At each end of a ball nut, this piece lifts 2.4 mm balls out of the thread and sends them into a 2.7 mm return bore, at up to about 1.6 m/s. Measure x along the screw from the nut's middle, and "out" and "along" from the axis, radially and tangentially where the balls leave: they leave at x 13.6 and 6.25 out, climbing at 14.3 degrees, and the return bore runs parallel to the screw at 6.25 out, 7.6 along. The 12 mm screw turns in a 12.8 mm bore, the steel recess spans x 12 to 25.5, 3.15 to 7.55 out and -2.2 to 12 along with round ends, a cap closes it with a socket 3.2 x 2.2 mm and 3.3 mm deep centred 7 along and 6.45 out, and 6,000 a year are needed.

The ball path bends through 104 degrees in one plane, 6.25 mm out, which is hard to drill but easy to mould. PA6 is tough and kind to the balls.

A 2.7 mm channel follows the tangent for 4.6 mm, so the balls leave without a kink, then bends on a 2.5 mm radius into the return bore. It is open on its outer side, where the recess's steel wall closes it, 0.1 mm from the balls. That lets the mould part at this face without a curved core.

The plug is 13.4 mm long, 10 mm along the tangent and 4.2 mm thick, with 0.1 mm of play at the recess's flat sides and at the cap. Its underside is cut to the nut's bore. A tongue of 2 mm section runs in the screw's groove just beyond the loaded track and turns back any ball that would pass the exit. A 3 x 2 mm tenon enters the cap's socket, and a small pocket evens the walls.

The model, in CadQuery:

```python
"""Nut return."""

from math import atan, atan2, cos, degrees, pi, radians, sin
import cadquery as cq

LEAD = 10
BALL_CIRCLE_R = 6.25
NUT_BORE_D, NUT_RETURN_D, NUT_TURNS = 12.8, 2.7, 3
LIFT, BEND_R = 7.6, 2.5  # the balls leave along the tangent and bend into the return bore
RECESS_X = 12
RECESS_W = 4.4
RECESS_WALL = 7.55
PLUG_L, PLUG_POCKET, PLUG_CORING = 10, (20.7, 6.9, 6, 3), 2.5
LEAD_ANGLE = atan(LEAD / (2 * pi * BALL_CIRCLE_R))
LIFT_ANGLE = degrees(atan2(LIFT, BALL_CIRCLE_R))
LOADED_ANGLE = 360 * NUT_TURNS - 2 * LIFT_ANGLE
EXIT_X = LEAD * LOADED_ANGLE / 720
RAMP = (LIFT - BEND_R * (1 + sin(LEAD_ANGLE))) / cos(LEAD_ANGLE)
BEND_X = EXIT_X + RAMP * sin(LEAD_ANGLE) - BEND_R * cos(LEAD_ANGLE)
TENON_AT, TENON_W, TENON_T, TENON_L = 7, 3, 2, 2.5
TONGUE_D, TONGUE_FROM, TONGUE_TO = 2, 14, 50  # degrees past the end of the loaded track
SLIDER_L = 51
PLAY = 0.1
MOULD_DRAFT = 1
POCKET_FLOOR_R = 0.8


def lift_point(s):
    """Centre of a ball, s past the end of the loaded track, in the nut return's frame: y radial, z along the tangent."""
    if s <= RAMP:
        return cq.Vector(EXIT_X + s * sin(LEAD_ANGLE), BALL_CIRCLE_R, s * cos(LEAD_ANGLE))
    turned = min((s - RAMP) / BEND_R, pi / 2 + LEAD_ANGLE)
    straight = s - RAMP - turned * BEND_R
    return cq.Vector(BEND_X + BEND_R * cos(turned - LEAD_ANGLE) - straight, BALL_CIRCLE_R, LIFT - BEND_R + BEND_R * sin(turned - LEAD_ANGLE))


BEND_END = RAMP + BEND_R * (pi / 2 + LEAD_ANGLE)
RETURN_FACE = cq.Plane(origin=(0, RECESS_WALL - PLAY, 0), xDir=(1, 0, 0), normal=(0, -1, 0))


def return_block():
    """The nut return before its channel: a plug with a tenon, and a tongue that runs in the screw's groove."""
    block = (
        cq.Workplane(RETURN_FACE)
        .moveTo(RECESS_X, 0)
        .rect(SLIDER_L / 2 - RECESS_X - PLAY, PLUG_L, centered=False)
        .extrude(RECESS_W - 2 * PLAY, taper=MOULD_DRAFT)
    )
    tenon = (
        cq.Workplane(RETURN_FACE)
        .moveTo(SLIDER_L / 2 + (TENON_L - 1) / 2, TENON_AT)
        .rect(TENON_L + 1, TENON_W)
        .extrude(TENON_T)
    )
    bore = cq.Workplane("YZ").circle(NUT_BORE_D / 2).extrude(SLIDER_L, both=True)
    start = cq.Plane(
        origin=(EXIT_X + LEAD * TONGUE_FROM / 360, 0, 0),
        xDir=(0, cos(radians(TONGUE_FROM)), sin(radians(TONGUE_FROM))),
        normal=(1, 0, 0),
    )
    track = cq.Wire.makeHelix(LEAD, LEAD * (TONGUE_TO - TONGUE_FROM) / 360, BALL_CIRCLE_R).moved(cq.Location(start))
    tongue = (
        cq.Workplane(cq.Plane(origin=track.positionAt(0), normal=track.tangentAt(0)))
        .circle(TONGUE_D / 2)
        .sweep(track, isFrenet=True)
    )
    return block.union(tenon).cut(bore).union(tongue)


def return_channel():
    """The ball channel, open toward the wall of the recess, and a pocket that evens the walls."""
    path = cq.Wire.assembleEdges([
        cq.Edge.makeLine(lift_point(-1), lift_point(RAMP)),
        cq.Edge.makeThreePointArc(lift_point(RAMP), lift_point((RAMP + BEND_END) / 2), lift_point(BEND_END)),
        cq.Edge.makeLine(lift_point(BEND_END), lift_point(BEND_END + 1)),
    ])
    r = NUT_RETURN_D / 2
    channel = (
        cq.Workplane(cq.Plane(origin=lift_point(-1), xDir=(0, 1, 0), normal=lift_point(0) - lift_point(-1)))
        .moveTo(0, -r)
        .lineTo(NUT_RETURN_D, -r)
        .lineTo(NUT_RETURN_D, r)
        .lineTo(0, r)
        .threePointArc((-r, 0), (0, -r))
        .close()
        .sweep(path)
    )
    pocket = (
        cq.Workplane(RETURN_FACE)
        .center(*PLUG_POCKET[:2])
        .placeSketch(cq.Sketch().rect(*PLUG_POCKET[2:]).vertices().fillet(POCKET_FLOOR_R))
        .extrude(PLUG_CORING, taper=MOULD_DRAFT)
    )
    return channel.union(pocket)


result = return_block().cut(return_channel())
```
